We need the upper cover of a micro servo. It closes the gear room, fixes the servo to its frame and stops the output. Datum: plan centre, X lengthwise, base at Z 0.

The case below is 16.3 x 8.4 mm and ends at Z 10.3, with a rim recess 0.5 mm deep, 0.33 mm in from the edge. The frame's face is at Z 10.3 too; its screws need 2.0 mm holes at X ±10.

The output gear turns at X 4.0: wheel radius 3.25 up to Z 15.55, then a 4.0 mm journal. On the wheel a 30° lug, radius 2.75, reaches Z 16.15 and points to +X at neutral. Stop it at 80° each way against 26 mN m. A 0.6 mm pin at X -0.2 ends at Z 16.8 and pushes sideways with 6 N. Its wheels (radius 3.42) end at Z 12.75, its last pinion (radius 1.48) at Z 15.55. Below the output gear, also at X 4.0, a wheel of radius 3.39 ends at Z 11.65; the motor's pinion (radius 0.88) at X -4.18 ends at Z 10.9.

Screws of 1 mm come up to Z 12.6 at (-7.15, 3.2) and (7.15, -3.2); one goes down at (7.15, 3.2), head seat at Z 16.3. Round each of the three the case keeps a corner post, 0.95 mm in radius, which fills the recess there up to Z 10.3. Make 200,000 a year.

Only the output wheel and the pinion beside it need full height. The cover therefore has a shoulder at Z 14.5 and a tower to Z 16.9, all with 0.6 mm walls. PA6 fills such walls and serves directly as the journal's bearing, at 4.04 mm bore.

The pin slips into a 0.61 mm seat. A small outer boss closes that seat, whose end at Z 16.95 lies just above the tower's top. A lip with 0.02 mm of play on each side drops into the rim recess and lines both bores up with the case below.

The stop is a 170° sector under the roof, which leaves the 30° lug 160° to swing. At 26 mN m the lug presses with 26 / 2.4 = 11 N on about 0.3 mm², or 36 MPa. That holds a stall, but not a shaft forced by hand.

Both ears are 0.8 mm thick and as wide as the case. The two screws from below form their threads in 0.8 mm pilots, 2.9 mm deep, and hold over 2.3 mm.

The part in build123d (millimetres):

```python
"""Top cover."""

import math
from build123d import *

LENGTH, THICK, CORNER_R = 16.3, 8.4, 0.7
UPPER_SEAM = 10.3
SHOULDER = 14.5
TOWER_TOP = 16.9
SHOULDER_CHAMFER, EDGE_R, DRAFT = 1.2, 0.2, 0.6
TOWER_R, NOSE_R = 4.3, 2.4
BOSS_D, BOSS_H, BOSS_HOLE_D, BOSS_HOLE_DEPTH = 2.8, 0.7, 1.2, 0.3
EAR_SPAN, EAR_T, EAR_HOLE_D, EAR_PITCH = 23.8, 0.8, 2.0, 20.0
WALL, ROOM_R = 0.6, 0.3
LIP_H = 0.5
LIP_PLAY = 0.05
LIP_CHAMFER = 0.1
PILOT_STEP, PILOT_PLAY = 0.33, 0.02  # the top cover's lip is the pilot that lines up its bores with the deck's
DECK = UPPER_SEAM - LIP_H  # the gear deck lies sunk in the middle case
LEAD_IN = 0.3
SEAT_FLARE = 0.2
SCREW_INSET, NOTCH_R, NOTCH_DEPTH = 1.0, 1.05, 0.6
SCREW_CLEAR_D, SCREW_PILOT_D, PILOT_DEPTH = 1.1, 0.8, 2.9
POST_R, PAD_R = 0.95, 1.55  # corner posts, and the pads behind the notches
SCREW_X, SCREW_Y = LENGTH / 2 - SCREW_INSET, THICK / 2 - SCREW_INSET
BASE_SCREWS = [(-SCREW_X, SCREW_Y), (SCREW_X, -SCREW_Y)]
TOWER_SCREWS = [(SCREW_X, SCREW_Y)]
OUTPUT_X, GEAR_CENTRES = 4.0, 4.2
PIN_X = OUTPUT_X - GEAR_CENTRES
FACE_1 = 0.6
FACE_2 = 0.9
FACE_3 = 0.9
OUTPUT_FACE = 2.6
WHEEL_GAP = 0.2
END_PLAY = 0.15
THRUST_PAD_H = 0.15
GEAR_1_Z = DECK + THRUST_PAD_H
GEAR_2_Z = GEAR_1_Z + FACE_1 + WHEEL_GAP
GEAR_3_Z = GEAR_2_Z + FACE_2 + WHEEL_GAP
OUTPUT_Z = GEAR_3_Z + FACE_3 + WHEEL_GAP
ROOF = TOWER_TOP - WALL
ROOF_PAD_Z = OUTPUT_Z + OUTPUT_FACE + END_PLAY  # underside of the stop, the pin seat and the screw pad
PIN_D, PIN_L, PIN_SEAT_L, PIN_BOSS_D = 0.6, 9.0, 2.0, 1.8
PIN_PLAY = 0.01
PIN_Z = DECK - PIN_SEAT_L
JOURNAL_D, JOURNAL_PLAY = 4.0, 0.04
TRAVEL, LUG_ANGLE, LUG_R = 80, 30, 2.75  # degrees each way; the stop lug
ON_BASE = (Align.CENTER, Align.CENTER, Align.MIN)


def level(z):
    return Plane.XY.offset(z)


def corners(screws, r):
    """The case's corners round these screws, reaching r inward from each."""
    reach = 2.5
    with BuildSketch() as sketch:
        for x, y in screws:
            with Locations((x + math.copysign(reach - r, x), y + math.copysign(reach - r, y))):
                RectangleRounded(2 * reach, 2 * reach, r)
    return sketch.sketch


def plan(z, inset=0.0, screws=(), post_r=POST_R):
    """The case's outline at height z, set in by inset, less the corner posts of these screws."""
    posts = corners(screws, post_r) if screws else None
    with BuildSketch(level(z)) as sketch:
        RectangleRounded(LENGTH - 2 * inset, THICK - 2 * inset, max(CORNER_R - inset, ROOM_R))
        if posts:
            add(posts, mode=Mode.SUBTRACT)
    return sketch.sketch


def sector(z, r, middle, angle):
    """A slice of a disc about the origin."""
    with BuildSketch(level(z)) as sketch:
        with BuildLine():
            arc = CenterArc((0, 0), r, middle - angle / 2, angle)
            Polyline(arc @ 1, (0, 0), arc @ 0)
        make_face()
    return sketch.sketch


def lean(height):
    return height * math.tan(math.radians(DRAFT))


def edges_at(part, z):
    return part.edges().filter_by(Plane.XY).filter_by_position(Axis.Z, z - 0.01, z + 0.01)


def drafted_block(mouth, depth, inset=0.0, screws=()):
    """The case's outline, less the corner posts of these screws, narrowing away from the height mouth."""
    with BuildPart() as block:
        extrude(plan(mouth, inset, screws), depth)
        sides = block.faces() - block.faces().filter_by(Plane.XY)
        draft(sides, level(mouth), math.copysign(DRAFT, depth))
    return block.part


def stepped_body(inset=0.0, screws=()):
    """The top cover's body, set in by inset: a low shoulder with a chamfer, and a tower with a round nose."""
    shoulder, top = SHOULDER - inset, TOWER_TOP - inset
    low_block, high_block = (drafted_block(UPPER_SEAM, z - UPPER_SEAM, inset, screws) for z in (shoulder, top))
    with BuildPart() as low:
        add(low_block)
        slope = Plane((SHOULDER_CHAMFER - LENGTH / 2, 0, SHOULDER), z_dir=(-1, 0, 1))
        split(bisect_by=slope.offset(-inset), keep=Keep.BOTTOM)
        if not inset:
            fillet(low.faces().filter_by(slope).edges() + edges_at(low, shoulder).filter_by(Axis.X), EDGE_R)
    with BuildPart() as high:
        add(high_block)
        if not inset:
            fillet(edges_at(high, top), EDGE_R)
    with BuildPart() as body:
        for x, r in ((OUTPUT_X, TOWER_R - inset), (PIN_X, NOSE_R - inset)):
            with BuildSketch(Plane.XZ):
                with Locations((x, UPPER_SEAM)):
                    Polygon((0, 0), (r + lean(shoulder - UPPER_SEAM), 0), (r - lean(top - shoulder), top - UPPER_SEAM), (0, top - UPPER_SEAM), align=None)
                if not inset:
                    fillet(vertices().group_by(Axis.Y)[-1].sort_by(Axis.X)[-1], EDGE_R)
            revolve(axis=Axis((x, 0, 0), (0, 0, 1)))
        with Locations((OUTPUT_X, 0, 0)):
            Box(LENGTH, 2 * THICK, top, align=(Align.MIN, Align.CENTER, Align.MIN))
        add(high.part, mode=Mode.INTERSECT)
        add(low.part)
    return body.part


def top_cover_room():
    """The gear room, less the stop, the pin seat and the pad behind the screw notch."""
    body = stepped_body(WALL, BASE_SCREWS + TOWER_SCREWS)
    stop = Pos(OUTPUT_X, 0) * sector(ROOF_PAD_Z, LUG_R, 180, 360 - 2 * TRAVEL - LUG_ANGLE)
    pad = Pos(0, 0, ROOF_PAD_Z) * corners(TOWER_SCREWS, PAD_R)
    with BuildPart() as room:
        add(body)
        extrude(stop, ROOF - ROOF_PAD_Z, mode=Mode.SUBTRACT)
        extrude(pad, ROOF - ROOF_PAD_Z, mode=Mode.SUBTRACT)
        with Locations((PIN_X, 0, ROOF_PAD_Z)):
            Cylinder(PIN_BOSS_D / 2, ROOF - ROOF_PAD_Z, align=ON_BASE, mode=Mode.SUBTRACT)
            Cylinder((PIN_D + PIN_PLAY) / 2, PIN_Z + PIN_L + END_PLAY - ROOF_PAD_Z, align=ON_BASE)
            Cone(PIN_D / 2 + SEAT_FLARE, PIN_D / 2, LEAD_IN, align=ON_BASE)
        with Locations((OUTPUT_X, 0, ROOF_PAD_Z)):
            Cylinder((JOURNAL_D + JOURNAL_PLAY) / 2, TOWER_TOP - ROOF_PAD_Z, align=ON_BASE)
            Cone((JOURNAL_D + JOURNAL_PLAY) / 2 + SEAT_FLARE, (JOURNAL_D + JOURNAL_PLAY) / 2, LEAD_IN, align=ON_BASE)
    return room.part


def lip(seam, height, step, play, screws):
    """The inner half of the wall, which hangs from a seam into the piece below; it stops at the posts of these screws."""
    posts = Pos(0, 0, seam) * corners(screws, POST_R + LIP_PLAY)
    with BuildPart() as ring:
        extrude(plan(seam, step + play), -height)
        chamfer(edges_at(ring, seam - height), LIP_CHAMFER)
        extrude(plan(seam, WALL), -height, mode=Mode.SUBTRACT)
        extrude(posts, -height, mode=Mode.SUBTRACT)
    return ring.part


body, room = stepped_body(), top_cover_room()
pilot = lip(UPPER_SEAM, LIP_H - LIP_PLAY, PILOT_STEP, PILOT_PLAY, BASE_SCREWS + TOWER_SCREWS)
notch = Pos(0, 0, TOWER_TOP - NOTCH_DEPTH) * corners(TOWER_SCREWS, NOTCH_R)
with BuildPart() as cover:
    add(body)
    with BuildSketch(level(UPPER_SEAM)):
        SlotOverall(EAR_SPAN, THICK)
    extrude(amount=EAR_T, taper=DRAFT)
    with Locations((PIN_X, 0, TOWER_TOP)):
        Cylinder(BOSS_D / 2, BOSS_H, align=ON_BASE)
    fillet(edges_at(cover, TOWER_TOP + BOSS_H), EDGE_R)
    add(room, mode=Mode.SUBTRACT)
    add(pilot)
    extrude(notch, NOTCH_DEPTH, mode=Mode.SUBTRACT)
    with Locations((PIN_X, 0, TOWER_TOP + BOSS_H)):
        Hole(BOSS_HOLE_D / 2, BOSS_HOLE_DEPTH)
    with Locations(level(UPPER_SEAM)):
        with GridLocations(EAR_PITCH, 0, 2, 1):
            Hole(EAR_HOLE_D / 2)
        with Locations(*TOWER_SCREWS):
            Hole(SCREW_CLEAR_D / 2)
        with Locations(*BASE_SCREWS):
            Hole(SCREW_PILOT_D / 2, PILOT_DEPTH)

result = cover.part
```
